- Rotating core of a gripper's wrist: joins the wrist motor's shaft to the wrist spindle and carries the grip motor inside. Dry, inside a 56 mm bore.
- Datum: the tail's end face; distances run forward.
- Tail: turns on a shim, 8 × 14 mm, over a thrust bearing that takes 1.5 kN. The motor's 8 mm shaft, with a flat, enters 8 mm. A key can reach it from the side at 3.5 mm.
- Bearing, 25 × 37 × 7 mm: from 7 to 14 mm.
- Slip ring, 28 mm bore: from 15 to 25 mm. Its two leads go forward at radius 16.5 mm. Fixed parts surround it up to 24 mm.
- Grip motor: 36 mm across, from 32.5 to 135 mm with terminals, on a 46 mm flange from 135 to 141 mm.
- Spindle: 46 mm spigot from 141 to 149 mm, three radial M3 threads at 144.5 mm.
- Torque: 4.5 N m peak. 40 a year.

Everything here sits on one axis, so the drum is turned from one bar of 6061-T6: a cup in front, a stepped tail behind.

The cup is 52 mm outside, which leaves 2 mm to the housing. Its 43 mm bore clears the motor and its terminals. At the mouth it opens to 46 mm, and the step stops the motor's flange, which the spindle then traps. Three countersunk M3 screws hold the spindle with their heads sunk flush.

The tail steps down in the order of assembly: 28 mm for the slip ring, 25 for the bearing, 18 for the hub. Each part slides on over the smaller steps. Two 4 mm holes take the slip ring's leads through the 4 mm floor.

The hub has an 8 mm bore and an M4 set screw on the shaft's flat. Its end face carries the 1.5 kN: on the shim's ring that is about 15 MPa, low enough for bare aluminium.

The model, in build123d:

```python
"""Motor drum. The tail's end face, from which the brief measures, is at z = -169; z runs forward."""

from collections import namedtuple
from math import cos, radians, sin
from build123d import *

X = Vector(1, 0, 0)
Z = Vector(0, 0, 1)
SIDES = (1, -1)  # either side of the axis, for the two lead holes
PITCH = {3: 0.5, 4: 0.7, 5: 0.8, 6: 1, 8: 1.25, 12: 1.75, 16: 2}  # ISO metric coarse
CLEARANCE = {3: 3.4, 4: 4.5, 5: 5.5, 6: 6.6, 8: 8.5, 12: 12.5, 16: 16.5}
SINK = 2.24  # ISO 10642 head, in diameters
Drilling = namedtuple("Drilling", "kind at way d deep pitch sink blind", defaults=(0, 0, False))


def drilled(at, way, d, deep, blind=False):
    return Drilling("drill", Vector(at), Vector(way), d, deep, blind=blind)


def clearance(at, way, m, deep, sunk=False):
    return Drilling("drill", Vector(at), Vector(way), CLEARANCE[m], deep, sink=SINK * m * sunk)


def tapped(at, way, m, deep, blind=True, pitch=0):
    return Drilling("tap", Vector(at), Vector(way), m, deep, pitch or PITCH[m], blind=blind)


def pilot_of(hole):
    """Diameter and full depth of the drill that goes ahead of a tap or reamer."""
    if hole.kind == "tap":
        return round(hole.d - hole.pitch + 0.01, 1), hole.deep + 2 * hole.pitch
    return (hole.d - 0.2, hole.deep + 0.8) if hole.kind == "ream" else (hole.d, hole.deep)


def polar(r, angle, z=0):
    return Vector(r * cos(radians(angle)), r * sin(radians(angle)), z)


def cap_screws(outer, bore, z, m=3, angles=(60, 180, 300), deep=6):
    """Radial countersunk screws that keep a cap in its tube: the tube's holes, and the cap's."""
    return ([clearance(polar(outer / 2, a, z), -polar(1, a), m, (outer - bore) / 2 + 0.5, True) for a in angles],
            [tapped(polar(bore / 2, a, z), -polar(1, a), m, deep) for a in angles])


SLIP = 0.05
GearMotor = namedtuple("GearMotor", "d can gear long shaft flat cut out boss boss_h pcd deep")
ARM_MOTOR = GearMotor(36, 35.8, 39.5, 96.5, 8, 7, 15, 20, 22, 2.5, 28, 7)
WRIST_D = 25
DRUM_BEARING_Z = -162
DRUM_D = 52
DRUM_BORE = 46
GRIP_MOTOR_Z = -34
DRUM_SCREWS, SPINDLE_TAPS = cap_screws(DRUM_D, DRUM_BORE, -24.5)
SLIP_RING_Z = -154
SLIP_RING_T = 10
SLIP_RING_BORE = 28
SLIP_LEAD_X = 16.5
DRUM_HUB_D = 18
DRUM_SET_Z = -165.5
DRUM_END = -169
MOTOR_DRUM = [(DRUM_D, -20, 0.3), (DRUM_D, SLIP_RING_Z + SLIP_RING_T, 1), (SLIP_RING_BORE - SLIP, SLIP_RING_Z + SLIP_RING_T), (SLIP_RING_BORE - SLIP, DRUM_BEARING_Z + 7),
              (WRIST_D, DRUM_BEARING_Z + 7), (WRIST_D, DRUM_BEARING_Z, 0.5), (DRUM_HUB_D, DRUM_BEARING_Z), (DRUM_HUB_D, DRUM_END, 0.5),
              (ARM_MOTOR.shaft, DRUM_END, 0.3), (ARM_MOTOR.shaft, -140), (43, -140), (43, GRIP_MOTOR_Z), (DRUM_BORE, GRIP_MOTOR_Z), (DRUM_BORE, -20, 0.3)]
MOTOR_DRUM_HOLES = DRUM_SCREWS + [tapped((DRUM_HUB_D / 2, 0, DRUM_SET_Z), -X, 4, 5.8, False)] + [drilled((s * SLIP_LEAD_X, 0, SLIP_RING_Z + SLIP_RING_T), Z, 4, 4) for s in SIDES]


def frame(origin, z_dir=Z, x_dir=None):
    return Location(Plane(Vector(origin), x_dir=x_dir, z_dir=z_dir))


def chamfered(corners):
    """A turned section's corners as (radius, z), with its chamfers cut."""
    spots, points = [Vector(c[0] / 2, c[1]) for c in corners], []
    for k, (corner, spot) in enumerate(zip(corners, spots)):
        points += [spot + (other - spot).normalized() * corner[2] for other in (spots[k - 1], spots[(k + 1) % len(spots)])] if len(corner) > 2 else [spot]
    return points


def half_section(corners):
    with BuildSketch(Plane.XZ) as sketch:
        with BuildLine():
            Polyline(*chamfered(corners), close=True)
        make_face()
    return sketch.sketch


def hole_shapes(holes):
    """What drills, countersinks, reamers and taps take out."""
    shapes = []
    for hole in holes:
        corners = [(0, 0), (hole.sink, 0), (hole.d, (hole.sink - hole.d) / 2)] if hole.sink else [(0, 0), (hole.d, 0)]
        corners.append((hole.d, hole.deep))
        core, deep = pilot_of(hole) if hole.blind else (hole.d, hole.deep)
        if core < hole.d:
            corners += [(core, hole.deep), (core, deep)]
        corners.append((0, deep + 0.3 * core * (hole.blind and hole.kind != "flat" and core < 20)))
        shapes.append(frame(hole.at, hole.way) * Solid.revolve(half_section(corners).face(), 360, Axis.Z))
    return shapes


section = MOTOR_DRUM
holes = MOTOR_DRUM_HOLES

with BuildPart() as piece:
    revolve(half_section(section), Axis.Z)
    if holes:
        add(hole_shapes(holes), mode=Mode.SUBTRACT)

result = piece.part
```
